- Three of these hold a resolver's stator to a motor's rear shield. Slack, they must let it turn for setting; tight, they must hold it.
- Heights are from the shield's face, radii from the motor axis.
- Shield: an M3 thread, 8 deep, at radius 29.8 mm for each.
- Resolver: case 52.4 mm across. The shoulder to be pressed on is 2.5 mm high. Above it is a groove 3 mm wide, 48.4 mm across at its floor.
- Cover wall at radius 36 mm or more; free height 15 mm.
- The resolver's stator weighs 160 g; only vibration loads it.
- Dry inside, up to 110 °C.
- 4,500 a year.

A round clamp needs no lining up and comes complete from a lathe, so it is turned from 11SMnPb30 bar, drilled 3.4 mm for an M3 screw, parted off and zinc plated.

The foot is 6.6 mm across and ends 0.3 mm from the resolver's case. The lip above is 10 mm across and 2 thick. It enters the 3 mm groove, covers 1.4 mm of the shoulder and stays 0.6 mm off the groove's floor.

The foot is 2.3 mm high under a shoulder at 2.5 mm. If it were as high as the shoulder or higher, the screw would clamp the foot to the shield and leave the resolver loose. Being 0.2 mm short, the clamp rocks on its outer edge and the lip bears on the resolver.

The part in FreeCAD (millimetres):

```python
"""Resolver clamp."""

import FreeCAD as App
import Part
from FreeCAD import Vector

FLANGE_T = 8
NECK_L = 29.5
BACK_PLATE_T = 7.5
HOUSING_X = -(FLANGE_T + NECK_L + BACK_PLATE_T)
HOUSING_L = 133
REAR_X, REAR_L = HOUSING_X - HOUSING_L, 59
COVER_RECESS_DEPTH = 1.5
COVER_X = REAR_X - REAR_L + COVER_RECESS_DEPTH
M3_HOLE = 3.4
RESOLVER_X = -233
RESOLVER_FLANGE = 5
CLAMP_D, CLAMP_FOOT_D, CLAMP_LIP = 10, 6.6, 2
CLAMP_NIP = 0.2  # the foot is this much short, so that the clamp rocks on its heel and the lip bears
CLAMP_FOOT_H = COVER_X - RESOLVER_X + RESOLVER_FLANGE - CLAMP_NIP

foot = Part.makeCylinder(CLAMP_FOOT_D / 2, CLAMP_FOOT_H)
lip = Part.makeCylinder(CLAMP_D / 2, CLAMP_LIP, Vector(0, 0, CLAMP_FOOT_H))
hole = Part.makeCylinder(M3_HOLE / 2, CLAMP_FOOT_H + CLAMP_LIP + 2, Vector(0, 0, -1))
clamp = foot.fuse(lip).removeSplitter().cut(hole)

result = clamp
Part.show(result)
```
